A tow tractor's hinged tower lid is a plastic shell 3.2 mm thick, too soft for what is screwed to it; this part must lead those loads to the hinges. From the hinge axis, x forward and z up, the lid's inside top is at z = 96.8 and, at z = 30, the insides of its rear and front walls are at x = 10 and 566; both lean 1.5° and the inside edges have a radius of 22. M6 hinge screws are at y = ±257 and ±303, z = 22. A console has M6 screws at x = 63 and 233, y = ±200, and its cables at x = 118, y = 0. A signal light (22 mm thread) is at x = 148, y = 360, a stop button at x = 348 and a 19 mm lock at x = 488, both on the centre line. The stop button (22 mm) stands in a 31 mm hole in the lid and clamps this part alone. The handle's M6 screws are at y = ±60, z = 30 on the front wall; its bar stands 40 ahead. Expect a 200 N upward tug with the lid locked. Yearly: 120.

The load path runs from the front handle over the top to the rear hinges, so one bent sheet follows it. I use 4 mm 5052-H32 aluminium, which bends well and keeps the lid light.

The rear leg and the top are 790 mm wide, to reach both hinges and the light. Ahead of the console's screws a tongue 200 mm wide carries the stop button and lock, then bends down behind the front wall to take the handle's screws. Inside bend radii of 32 mm clear the lid's rounded edges. The tongue's root has 32 mm corners.

In a tug the lock is the support and the handle's bar is 121 mm ahead of it: 24 N m. Beside the lock's hole 181 mm of tongue remain, 482 mm³, so 50 MPa.

The lock's hole has two flats and the stop button's a recess, so neither turns. A window passes the console's cables; the right front corner is cut away.

CAD program (CadQuery, mm):

```python
"""Lid liner. Leads the loads of console, light, stop button, lock and handle to the hinges, past the plastic. The hinge axis lies at x = 612, z = 975"""

import math
import cadquery as cq

SHEET = 2
FRONT = 1180
TOWER_X = 620
COLLAR_TOP = 975
LID_TOP = 1075
LID_T = 3.2
LID_DRAFT = 1.5
HINGE_Y = 280
HINGE_T = 6
HINGE_HOLES = (46, 22)  # apart, and from the knuckle
HINGE_AT = (TOWER_X - SHEET - HINGE_T, COLLAR_TOP)
LOCK_AT = (1100, 0)
HANDLE, HANDLE_RISE = (120, 40, 12), 30  # on the lid's front: screws apart, reach, bar; its height above the hinges
LINER_T, LINER_R, LINER_HALF, LINER_FRONT = 4, 32, 395, 880  # the plate under the lid's top
LINER_TONGUE, LINER_LAP = 100, 20  # half width of the tongue that carries stop button, lock and handle; its end, under the handle's screws
CONSOLE_SCREWS = [(x, y) for x in (675, 845) for y in (-200, 200)]
LIGHT_AT = (760, 360)
LID_STOP_BUTTON = (960, 0)
PANEL_HOLE, PANEL_RECESS = 22.3, (3.2, 24.1)  # IEC 60947-5-1 mounting hole; its recess for a locating lug: width, and size across hole and recess
CLEAR = {3: 3.4, 4: 4.5, 5: 5.5, 6: 6.6, 8: 9, 10: 11, 12: 13.5}


def bent(start, corner, end, thickness, radius):
    """The section of a bent strip, from the corners of its middle line."""
    start, corner, end = cq.Vector(start), cq.Vector(corner), cq.Vector(end)
    u, v = (corner - start).normalized(), (end - corner).normalized()
    setback = (radius + thickness / 2) * math.tan(u.getAngle(v) / 2)
    across_u = cq.Vector(-u.y, u.x) * (thickness / 2)
    across_v = cq.Vector(-v.y, v.x) * (thickness / 2)
    middle = [(start, across_u), (corner - u * setback, across_u), (corner + v * setback, across_v), (end, across_v)]
    a, b, c, d = [(p + w).toTuple()[:2] for p, w in middle]
    e, f, g, h = [(p - w).toTuple()[:2] for p, w in middle]
    return (
        cq.Workplane("XZ")
        .moveTo(*a)
        .lineTo(*b)
        .tangentArcPoint(c, relative=False)
        .lineTo(*d)
        .lineTo(*h)
        .lineTo(*g)
        .tangentArcPoint(f, relative=False)
        .lineTo(*e)
        .close()
    )


HINGE_SCREWS = [y + side * HINGE_HOLES[0] / 2 for y in (-HINGE_Y, HINGE_Y) for side in (-1, 1)]
# planes on the lid's drafted walls: x to the left, y up the wall, z ahead
LID_HINGE = cq.Plane.named("YZ", (HINGE_AT[0], 0, HINGE_AT[1])).rotated((LID_DRAFT, 0, 0))  # the upper leaves lie on the lid's drafted wall
LID_FRONT = cq.Plane.named("YZ", (FRONT + SHEET, 0, COLLAR_TOP)).rotated((-LID_DRAFT, 0, 0))
HANDLE_HOLES = [(-HANDLE[0] / 2, HANDLE_RISE), (HANDLE[0] / 2, HANDLE_RISE)]
LINER_Z, PAD_X = LID_TOP - LID_T - LINER_T, HINGE_T + LID_T + LINER_T

foot, top = LID_HINGE.toWorldCoords((0, 6, PAD_X - LINER_T / 2)), LINER_Z + LINER_T / 2
toe, lean = LID_FRONT.toWorldCoords((0, HANDLE_RISE - LINER_LAP, -LID_T - LINER_T / 2)), math.tan(math.radians(LID_DRAFT))

plate = bent(
    (foot.x, foot.z), (foot.x + (top - foot.z) * lean, top), (LINER_FRONT, top), LINER_T, LINER_R
).extrude(LINER_HALF, both=True)
tongue = bent(
    (LINER_FRONT, top), (toe.x - (top - toe.z) * lean, top), (toe.x, toe.z), LINER_T, LINER_R
).extrude(LINER_TONGUE, both=True)

# round corners at the tongue's root
root = (
    cq.Workplane("XY", origin=(LINER_FRONT + LINER_R / 2, 0, LINER_Z))
    .rect(LINER_R, 2 * (LINER_TONGUE + LINER_R))
    .extrude(LINER_T)
    .cut(
        cq.Workplane("XY", origin=(LINER_FRONT + LINER_R, 0, LINER_Z))
        .pushPoints([(0, side * (LINER_TONGUE + LINER_R)) for side in (-1, 1)])
        .circle(LINER_R)
        .extrude(LINER_T)
    )
)

# two flats keep the lock's barrel from turning
lock_hole = (
    cq.Workplane("XY", origin=(*LOCK_AT, LINER_Z))
    .circle(19.2 / 2)
    .extrude(LINER_T)
    .intersect(cq.Workplane("XY", origin=(*LOCK_AT, LINER_Z)).rect(16.2, 20).extrude(LINER_T))
)
console_window = (
    cq.Workplane("XY", origin=((705 + LINER_FRONT - 50) / 2, 0, LINER_Z))
    .rect(LINER_FRONT - 50 - 705, 2 * 160)
    .extrude(LINER_T)
    .edges("|Z")
    .fillet(20)
)
corner_notch = (
    cq.Workplane("XY", origin=(LINER_FRONT, -LINER_HALF, LINER_Z))
    .rect(360, 330)
    .extrude(LINER_T)
    .edges("|Z")
    .fillet(30)
)

handle_holes = (
    cq.Workplane(LID_FRONT)
    .workplane(offset=-1)
    .pushPoints(HANDLE_HOLES)
    .circle(CLEAR[6] / 2)
    .extrude(-2 * LINER_T)
)
hinge_holes = (
    cq.Workplane(LID_HINGE)
    .workplane(offset=HINGE_T)
    .pushPoints([(y, HINGE_HOLES[1]) for y in HINGE_SCREWS])
    .circle(CLEAR[6] / 2)
    .extrude(20)
)

liner = (
    plate.union(tongue)
    .union(root)
    .cut(lock_hole)
    .cut(console_window)
    .cut(corner_notch)
    .cut(handle_holes)
    .cut(hinge_holes)
    .copyWorkplane(cq.Workplane("XY", origin=(0, 0, LINER_Z)))
    .pushPoints([LIGHT_AT, LID_STOP_BUTTON])
    .circle(PANEL_HOLE / 2)
    .cutBlind(LINER_T)
    .pushPoints([LID_STOP_BUTTON])  # the recess, toward +y
    .rect(PANEL_RECESS[0], PANEL_RECESS[1] - PANEL_HOLE / 2, centered=(True, False))
    .cutBlind(LINER_T)
    .pushPoints(CONSOLE_SCREWS)
    .circle(CLEAR[6] / 2)
    .cutBlind(LINER_T)
)

result = liner
```
